- Holds the decks of a drone's cargo head apart and carries the cargo from deck to deck. Four stand on the base, four more directly above them on the middle deck.
- Datum: the post's axis and its lower seat.
- Deck spacing: 21 mm in both tiers.
- Base: M3 threads, 8 mm deep.
- Middle deck: sheet 2.28 mm thick with 3.4 mm holes, held between lower and upper post.
- Top deck: its M3 screws reach 6.9 mm down into the upper post.
- Worst pull: 132 N on one column; tightening torque 0.5 N m.
- Neighbours leave a free circle of 3.3 mm radius about the axis.
- Dry, inside a sealed sleeve. It flies, so grams count.
- 4,000 a year.

Both tiers ask for 21 mm, so one post serves all eight places. An M3 stud at the foot and an M3 thread in the head let posts stack through the middle deck. The 7 mm stud passes the 2.28 mm sheet and still enters the post below by 4.7 mm. The thread is 7.5 mm deep, for the 6.9 mm of the top screws.

The body is hexagon bar, 5.5 mm across flats, so a spanner turns it and only the ends need the lathe. Its corners reach 3.18 mm from the axis; a 6 mm bar would reach 3.46 and foul the neighbours.

The neck under the seat is 2.3 mm across, so that the seat closes fully. Tightening sets its strength: 0.5 N m gives about 830 N, or 200 MPa over 4.15 mm², and twist comes on top. That brings 6061 to its yield, so the post is 7075. The cargo's 132 N adds at most 32 MPa.

CAD program (CadQuery, mm):

```python
"""Post."""

import math

import cadquery as cq

POST_AF = 5.5
POST_L = 21
POST_STUD = 7
POST_BORE_THREAD, POST_RELIEF, POST_RELIEF_D = 7.5, 1.5, 2.3
PITCH = {2: 0.4, 2.5: 0.45, 3: 0.5, 4: 0.7}
RUNOUT = 2  # pitches drilled beyond a blind thread


def tapped(wp, d, depth):
    """A blind thread down from the current places, with its drilled run-out."""
    return wp.cboreHole(d - PITCH[d], d, depth, depth + RUNOUT * PITCH[d])


post = (
    cq.Workplane("XY")
    .polygon(6, POST_AF / math.cos(math.pi / 6))
    .extrude(POST_L)
    .faces("<Z")
    .workplane()
    .circle(POST_RELIEF_D / 2)
    .extrude(POST_RELIEF)
    .faces("<Z")
    .workplane()
    .circle(1.5)
    .extrude(POST_STUD - POST_RELIEF)
    .faces("<Z")
    .edges()
    .chamfer(0.4)
)
post = tapped(post.faces(">Z").workplane(), 3, POST_BORE_THREAD)

result = post
```
